The floor of a wheeled delivery robot joins its frame, wheel guides and caster support. Datum: plate centre, x left, y rear, mm.

- A 400 square frame of 20 wide rails, open at the rear between x = ±112, stands on it. M5 screws pass up at (±190, ±190), (±190, ±90), (±90, −190) and (±132, 190).
- Wheel guides: M6 screws pass up at (±156, −70) and (±156, −150). Each pair can pull up with 730 N.
- Axle clamp screws, heads 8.5 across, go up at x ±141.5 and ±170.5, y −93 and −127.
- At plate height the caster stays within radius 100 of (0, 155). Its bridge has M5 screws from above at (±124, 75) and (±124, 155).
- Roller brackets: M5 from below at (±118, −158) and (±172, −158).
- Electronics: M4 from above at (0, 35), (0, −55), (157, 30) and (157, 170).
- Spray from the road. 20 a year.

The hardest load is a guide pair that pulls up with 730 N, 24 mm inside the rail's edge. Over the 80 mm between the two screws, 5 mm plate sees 730 x 24 / (80 x 25 / 6) = 53 MPa, which is low for 6061-T6. The same 5 mm gives M5 threads six turns, so bridge and brackets screw straight into the plate without nuts.

Laser cutting suits a flat piece with this many holes. The edges are then broken on the router, and it is anodised against road spray.

The caster well is 216 mm wide and open to the rear. It starts at y = 49, so the sweeping wheels keep at least 8 mm at the sides and 6 mm in front. The clamp screws get 10 mm holes, through which their heads and the key pass from below; water runs out there too. The outline is 396 mm square with 13 mm corners, just inside the frame.

The model, in CadQuery:

```python
"""Base plate."""

import cadquery as cq

SIDES = (1, -1)  # left, right
CLEAR = {3: 3.4, 4: 4.5, 5: 5.5, 6: 6.6}  # clearance holes
PROFILE = 20
HALF = 200
INNER, SLOT_LINE = HALF - PROFILE, HALF - PROFILE / 2
SHORT_RAIL = 68
BASE_T, BASE_HALF, BASE_SCREW = 5, 198, 90
AXLE_Y = -110
SLIDE_X = 156
SHAFT_Y = 40
CAP_SCREW = (14.5, 17)
CAP_ACCESS = 10
WELL_HALF = 108
WELL_Y = (49, 196)
BRIDGE_SCREW = (124, (75, 155))
ROLLER_X = 145
ROLLER_Y = -158
CHEEK_SCREW = 27
EAR = 10
UNITS = {
    "Motor driver": ((150, 80, 31), (0, -10)),
    "Brake chopper": ((40, 130, 30), (157, 100)),
}


def corners(x, y):
    return [(sx * x, sy * y) for sy in SIDES for sx in SIDES]


def rounded(w, h, radius, thickness, at=(0, 0)):
    return cq.Workplane("XY").center(*at).rect(w, h).extrude(thickness).edges("|Z").fillet(radius)


def unit_screws(*names):
    """Where the ears of cased units are screwed down."""
    return [(x, y + s * (size[1] + EAR) / 2) for size, (x, y) in map(UNITS.get, names) for s in SIDES]


SHAFT_SPOTS = [(s * SLIDE_X, AXLE_Y + k * SHAFT_Y) for s in SIDES for k in SIDES]
BASE_SPOTS = [*corners(SLOT_LINE, BASE_SCREW), *[(s * BASE_SCREW, -SLOT_LINE) for s in SIDES], *[(s * (INNER - SHORT_RAIL + 20), SLOT_LINE) for s in SIDES]]
BRIDGE_SPOTS = [(s * BRIDGE_SCREW[0], y) for s in SIDES for y in BRIDGE_SCREW[1]]
CHEEK_SPOTS = [(s * ROLLER_X + k * CHEEK_SCREW, ROLLER_Y) for s in SIDES for k in SIDES]
CLAMP_SPOTS = [(s * SLIDE_X + x, AXLE_Y + y) for s in SIDES for x, y in corners(*CAP_SCREW)]

plate = (
    rounded(2 * BASE_HALF, 2 * BASE_HALF, 13, BASE_T)
    .cut(rounded(2 * WELL_HALF, 2 * HALF, 10, BASE_T, at=(0, WELL_Y[0] + HALF)))  # caster well
    .faces(">Z")
    .workplane(origin=(0, 0, 0))
    .pushPoints(BASE_SPOTS)
    .hole(CLEAR[5])
    .pushPoints(corners(SLOT_LINE, SLOT_LINE))
    .hole(CLEAR[5])
    .pushPoints(SHAFT_SPOTS)
    .hole(CLEAR[6])
    .pushPoints(BRIDGE_SPOTS)
    .hole(5)
    .pushPoints(CHEEK_SPOTS)
    .hole(5)
    .pushPoints(CLAMP_SPOTS)
    .hole(CAP_ACCESS)  # the axle clamps' screws go up through these, and water runs out
    .pushPoints(unit_screws(*UNITS))
    .hole(4)
)

result = plate
```
